This is the frame of a robotic fish. It joins a dry front to a wet, soft trunk. Three a year.

Datum: middle of its rear face; x forward, y left, z up, in mm.

- Keep water out at the rear, with the trunk on or off.
- Sealed passages: 6 mm tubes at y ±7, z 31 (O-ring 6 × 2.5, kept in from behind by an 8.4 mm collar on the trunk, which enters the seat as far as x 1.8); 4.9 mm stems with their own 3.5 × 1 O-rings at y ±4.5, z −39.5; M3 countersunk sealing screws at y ±12.3, z −17.
- Hold the trunk by four tabs, 3.5 wide and 1.21 thick, rear faces at x −4.3, tips at y ±23.3 and z ±48.3. Released by hand.
- Guide the gas unit's lugs: 4 high, z −26, out to y ±17.1.
- Stop two valves, 13.2 wide, backs at x 4.4, y ±8.2, z 15.5; leave their rear outlets free.
- Carry a 5 mm thick arm on 2 mm pins at x 22 and 42, z 52; 24 N upward, as far forward as x 70.
- A rubber nose, 53 × 103 outside, is stretched over the front and tied.

Bulkhead, latches, rails and valve stops would be several machined pieces. Printed in nylon powder they are one, with no tool to pay for at three a year. Paint closes the surface.

The bulkhead is 2.5 mm thick, and 7.5 round the tubes, where a 10 mm seat squeezes each O-ring by 20 per cent and a 6.5 mm guide keeps the tube central. The stems' 5 mm bores squeeze theirs by 25. Printed holes come out small, so all six are cut to size.

Each latch is an arm 7 mm wide and 1.6 thick with a window for its tab. It lifts 0.9 mm over about 15 mm: 3 × 1.6 × 0.9 / (2 × 15.3²) = 0.9 per cent of strain.

At the front, two beads 0.8 mm high hold the nose, with room for a tie between them. The arm stands in a pocket in a 10 mm ridge. Its front pin sees 24 × 48 / 20 = 58 N, or 6.6 MPa on the two 2.2 mm cheeks.

CAD program (CadQuery, mm):

```python
"""Fuselage ring."""

import math
import cadquery as cq

HALF_WIDTH, HALF_HEIGHT = 25.5, 50.5
RING_SHOWN, RING_LENGTH = 48, 60  # the nose laps over the rest
RING_ROWS = [(0, 24, 49), (22, 25.1, 50.1), (RING_SHOWN, HALF_WIDTH, HALF_HEIGHT)]  # x, half width, half height
SPIGOT_STEP, BEAD_HIGH, BEAD_WIDE, BEADS_X = 1.6, 0.8, 3, (52, 57.5)  # the nose stretches over two beads, and is tied between them
RING_BORE, COLLAR_BORE, COLLAR_LENGTH, BULKHEAD = (22, 47), (20.3, 45.3), 14, 2.5
LATCH_WIDE = 7
LATCH_THICK = 1.6
LATCH_ROOT = 11
LATCH_TIP = -6.8
LATCH_GAP = 0.8
RIDGE_WIDE, RIDGE_TOP, RIDGE_REAR, RIDGE_BLEND = 10, 55.5, 9, 3
ARM_THICK = 5
ARM_FOOT_Z = 49
ARM_REAR = (RIDGE_REAR + 3, ARM_FOOT_Z + 3)
ARM_PINS_X = (22, 42)
ARM_PIN_Z = 52
RIDGE_PIN_HOLE = 2.05
ARM_PLAY = 0.3
CONNECTOR_THICK = 7
OVERTRAVEL = 0.4  # latched, the connector's face stands this far off the ring
FACEPLATE_THICK = 1.21
TAB_WIDE = 3.5
FACEPLATE_X = -(CONNECTOR_THICK + OVERTRAVEL + FACEPLATE_THICK) / 2  # its rear face
UPPER_PORT, LOWER_PORT = (7, 31), (4.5, -39.5)  # y, z
TUBE_SEAT_D = 10
TUBE_SEAT_DEEP = 4.4
TUBE_GUIDE_D, SEAT_LEAD_IN, BOSS_X, BOSS_Z = 6.5, 0.5, 7.5, 24  # a guide keeps the tube within 0.25 of the seat's middle; the bulkhead is thicker there
STEM_SEAT_D = 5
CORE_SINK_D = 6.8
M3_CLEAR = 3.4
GAS_Z = -26  # the axis of regulator and cartridge
LUG_HIGH = 4
RAIL_Y = 15
RAIL_THICK = 2.4
CORE_SCREW = (12.3, -17)
VALVE_Y = 8.2
VENT_VALVE = (25.6, 13.2, 15.2)
VENT_Z = 15.5
VENT_PLAY = 0.3
MANIFOLD_X = (30, 56)
LEAD_IN = 0.3
SIDES = (1, -1)  # left, right


def block(xs, ys, zs):
    """A box between two values on each axis."""
    return (
        cq.Workplane()
        .box(abs(xs[1] - xs[0]), abs(ys[1] - ys[0]), abs(zs[1] - zs[0]))
        .translate((sum(xs) / 2, sum(ys) / 2, sum(zs) / 2))
    )


def oval_loft(rows, ruled=False):
    """A body along X through ovals: rows of x, half width, half height."""
    ovals = [
        cq.Wire.makeEllipse(h, w, cq.Vector(x, 0, 0), cq.Vector(1, 0, 0), cq.Vector(0, 0, -1))
        for x, w, h in rows
    ]
    return cq.Workplane(obj=cq.Solid.makeLoft(ovals, ruled))


def bore(x, y, z, way, d, depth, angle=None):
    """A drilled hole from a point, with the point of its drill if that has an angle."""
    start, way = cq.Vector(x, y, z), cq.Vector(way)
    hole = cq.Workplane(obj=cq.Solid.makeCylinder(d / 2, depth, start, way))
    if angle:
        tip = d / 2 / math.tan(math.radians(angle / 2))
        hole = hole.union(cq.Workplane(obj=cq.Solid.makeCone(d / 2, 0, tip, start + way * depth, way)))
    return hole


def chamfer_mouth(x, y, z, way, d, wide, deep):
    """The lead-in at the mouth of a hole."""
    radius = d / 2 + wide
    return cq.Workplane(obj=cq.Solid.makeCone(radius, 0, deep * radius / wide, cq.Vector(x, y, z), cq.Vector(way)))


FORWARD = (1, 0, 0)
BACKWARD = (-1, 0, 0)


def latches():
    """The four latches: the turn about X that takes the left one there, and the ring's radius at that place."""
    return [(90 * k, RING_ROWS[0][1 + k % 2]) for k in range(4)]


def spigot():
    """The ring's front end with its two beads, which is also the seat in the nose."""
    steps = [(RING_SHOWN, 0)]
    for x in BEADS_X:
        steps += [(x - BEAD_WIDE / 2, 0), (x - 0.9, BEAD_HIGH), (x, BEAD_HIGH), (x + BEAD_WIDE / 2, 0)]
    steps.append((RING_LENGTH, 0))
    return oval_loft([(x, HALF_WIDTH - SPIGOT_STEP + up, HALF_HEIGHT - SPIGOT_STEP + up) for x, up in steps], ruled=True)


def latch(radius):
    """A springy arm with a window for one of the faceplate's tabs, and a lead-in at its tip."""
    under = radius - LATCH_THICK
    window = block(
        (FACEPLATE_X, FACEPLATE_X + FACEPLATE_THICK + OVERTRAVEL + 0.5),
        (under - 1, radius + 1),
        (-TAB_WIDE / 2 - 0.4, TAB_WIDE / 2 + 0.4),
    )
    return (
        cq.Workplane("XY")
        .polyline([(LATCH_ROOT + 1, under), (LATCH_ROOT + 1, radius), (LATCH_TIP, radius), (LATCH_TIP, radius - 0.4), (FACEPLATE_X - 0.6, under)])
        .close()
        .extrude(LATCH_WIDE / 2, both=True)
        .cut(window)
    )


def rails():
    """A pair on each side for the bracket's lugs, with a flared mouth"""
    gap, mouth = LUG_HIGH / 2 + 0.35, RING_SHOWN - 3
    flare = [(0, gap), (mouth - 3, gap), (mouth, gap + 1.2)]
    high = gap + RAIL_THICK
    slot = (
        cq.Workplane("XZ", origin=(0, 0, GAS_Z))
        .polyline(flare + [(x, -z) for x, z in flare[::-1]])
        .close()
        .extrude(30, both=True)
    )
    return (
        cq.Workplane("YZ", origin=(COLLAR_LENGTH - 3, 0, 0))
        .ellipse(*(r + 0.6 for r in RING_BORE))
        .extrude(mouth - COLLAR_LENGTH + 3)
        .intersect(block((0, RING_LENGTH), (-30, 30), (GAS_Z - high, GAS_Z + high)))
        .cut(block((0, RING_LENGTH), (-RAIL_Y, RAIL_Y), (GAS_Z - 30, GAS_Z + 30)))
        .cut(slot)
    )


def vent_cradle():
    """Ribs on the bulkhead that take each vent valve's back between them and stop it, and leave its outlet free"""
    back, half = MANIFOLD_X[0] - VENT_VALVE[0] - VENT_PLAY, VENT_VALVE[1] / 2 + VENT_PLAY
    pocket = [(BULKHEAD, half - 3), (back, half - 3), (back, half), (back + 2.3, half), (back + 3, half + 0.7)]
    ribs = block((BULKHEAD, back + 3), [side * (VALVE_Y + half + 1.6) for side in SIDES], (VENT_Z - 5, VENT_Z + 5))
    for side in SIDES:
        ribs = ribs.cut(
            cq.Workplane("XY", origin=(0, side * VALVE_Y, VENT_Z))
            .polyline(pocket[::-1] + [(x, -y) for x, y in pocket])
            .close()
            .extrude(VENT_VALVE[2] / 2, both=True)
        )
    return ribs


def ridge():
    """The keel on the ring's back, whose sides flare into the oval."""
    half, foot = RIDGE_WIDE / 2, 47
    rear_slope = (
        cq.Workplane("XZ")
        .polyline([(RIDGE_REAR, foot - 1), (RIDGE_REAR + 12, RIDGE_TOP), (RIDGE_REAR, RIDGE_TOP)])
        .close()
        .extrude(RIDGE_WIDE, both=True)
    )
    return (
        cq.Workplane("YZ", origin=(RIDGE_REAR, 0, 0))
        .moveTo(0, RIDGE_TOP)
        .lineTo(half, RIDGE_TOP)
        .lineTo(half, foot + 2 * RIDGE_BLEND)
        .tangentArcPoint((half + RIDGE_BLEND, foot - 0.5), relative=False)
        .lineTo(half + RIDGE_BLEND, foot - 2)
        .lineTo(0, foot - 2)
        .mirrorY()
        .extrude(RING_SHOWN - 0.5 - RIDGE_REAR)
        .cut(rear_slope)
    )


def make_fuselage_ring():
    ring = oval_loft(RING_ROWS).union(spigot()).union(ridge())
    ring = ring.cut(block((ARM_REAR[0] - ARM_PLAY, RING_SHOWN), (-ARM_THICK / 2 - ARM_PLAY, ARM_THICK / 2 + ARM_PLAY), (ARM_FOOT_Z - ARM_PLAY, 60)))
    ring = ring.cut(
        cq.Workplane("XZ")
        .pushPoints([(x, ARM_PIN_Z) for x in ARM_PINS_X])
        .circle(RIDGE_PIN_HOLE / 2)
        .extrude(RIDGE_WIDE, both=True)
    )

    # the bore has a lead-in in front, and a collar and a bulkhead behind
    lead_in = [r + 0.5 for r in RING_BORE]
    ring = ring.cut(oval_loft([(BULKHEAD, *COLLAR_BORE), (COLLAR_LENGTH - 1.5, *COLLAR_BORE), (COLLAR_LENGTH, *RING_BORE),
                               (RING_LENGTH - 1, *RING_BORE), (RING_LENGTH, *lead_in)], ruled=True))
    ring = ring.union(rails()).union(vent_cradle())

    # the boss round the tubes' seats
    boss = (
        cq.Workplane("YZ", origin=(BULKHEAD, 0, 0))
        .ellipse(*(r + 0.6 for r in COLLAR_BORE))
        .extrude(BOSS_X - BULKHEAD)
        .intersect(block((0, BOSS_X + 1), (-30, 30), (BOSS_Z, BOSS_Z + 60)))
    )
    ring = ring.union(boss)

    for side in SIDES:  # a tube's O-ring goes in from behind; tube and stem come from the front
        tube, stem = ((side * y, z) for y, z in (UPPER_PORT, LOWER_PORT))
        ring = (
            ring.cut(bore(0, *tube, FORWARD, TUBE_SEAT_D, TUBE_SEAT_DEEP, angle=118))
            .cut(bore(0, *tube, FORWARD, TUBE_GUIDE_D, BOSS_X))
            .cut(chamfer_mouth(0, *tube, FORWARD, TUBE_SEAT_D, SEAT_LEAD_IN, SEAT_LEAD_IN))
            .cut(chamfer_mouth(BOSS_X, *tube, BACKWARD, TUBE_GUIDE_D, SEAT_LEAD_IN, SEAT_LEAD_IN))
            .cut(bore(0, *stem, FORWARD, STEM_SEAT_D, BULKHEAD))
            .cut(chamfer_mouth(BULKHEAD, *stem, BACKWARD, STEM_SEAT_D, LEAD_IN, SEAT_LEAD_IN))
        )

    rear = cq.Plane(origin=(0, 0, 0), xDir=(0, -1, 0), normal=BACKWARD)
    ring = (
        ring.copyWorkplane(cq.Workplane(rear))
        .pushPoints([(side * CORE_SCREW[0], CORE_SCREW[1]) for side in SIDES])
        .cskHole(M3_CLEAR, CORE_SINK_D, 90, depth=BULKHEAD + 0.5)
    )

    for turn, radius in latches():
        room = block((-1, LATCH_ROOT), (radius - LATCH_THICK - LATCH_GAP, radius + 2), (-LATCH_WIDE / 2 - 0.6, LATCH_WIDE / 2 + 0.6))
        ring = ring.cut(room.rotate((0, 0, 0), (1, 0, 0), turn))
        ring = ring.union(latch(radius).rotate((0, 0, 0), (1, 0, 0), turn))
    return ring


result = make_fuselage_ring()
```
